On the starboard side of an underwater vehicle, the main switch and the charging socket stand side by side, 75 mm apart along the hull, and need a common base in the frame. The base bridges two aluminium angles, 6.35 mm thick, whose facing edges are 133 mm apart; foam lies on their outer faces, so it must not stand outside them. The switch has a round body, 50 mm across, on a foot with two ears, whose M5 screws stand 55 mm above and below its centre, and a 16 mm cable stem out of its back; the 22 mm plug on its cable must pass inward through the base. The socket stands on a welded aluminium post 38.1 mm across, and the 22 mm plug on its cable must pass inward through post and base. Crew may pull at a stuck plug with 200 N. Two a year, in seawater.

A flat piece of the same 6061 as the angles can be welded between them and anodised with the frame. It is laser-cut from 6.35 mm plate, as thick as the legs, so it lies flush on both faces.

The plate is 132.7 mm wide, 0.15 mm short at each side so that it drops into the gap, and 140 mm long. That puts both units 32.5 mm from its ends.

A pull of 200 N in the middle of the span makes 200 × 133 / 4 = 6.7 N m. Across the section through both holes, 80 mm of metal, that is about 12 MPa, far below the 105 MPa or so of welded 6061.

Two equal 30 mm holes pass the 22 mm plugs of both cables, and the switch's stem, and the post covers its hole with 4 mm to spare for the weld. The M5 threads are cut in the plate, since nobody can hold a nut behind it.

The model, in OpenSCAD:

```openscad
// Switch plate.

$fn = 96;

PLATE = 6.35;
CORE = 130;  // from the middle of the gap to the far edge of each angle
LEG = 63.5;  // width of an angle's leg
WELD_GAP = 0.15;
// the plate's length, the screws' distance from the switch's centre, and the cable holes
MOUNT_L = 140;
MOUNT_HOLE = 55;
MOUNT_BORE = 30;
SWITCH_X = 1700;
DECK_SOCKET_X = 1775;
THREAD = 5;
eps = 0.5;

SWITCH_PLATE_X = (SWITCH_X + DECK_SOCKET_X) / 2;
WIDTH = 2 * (CORE - LEG - WELD_GAP);

// Cuts a round hole through the plate.
module bore(x, y, d) {
    translate([x, y, -eps])
        cylinder(d = d, h = PLATE + 2 * eps);
}

difference() {
    translate([-MOUNT_L / 2, -WIDTH / 2, 0])
        cube([MOUNT_L, WIDTH, PLATE]);
    for (x = [SWITCH_X, DECK_SOCKET_X])
        bore(x - SWITCH_PLATE_X, 0, MOUNT_BORE);
    for (y = [-MOUNT_HOLE, MOUNT_HOLE])
        bore(SWITCH_X - SWITCH_PLATE_X, y, THREAD);
}
```
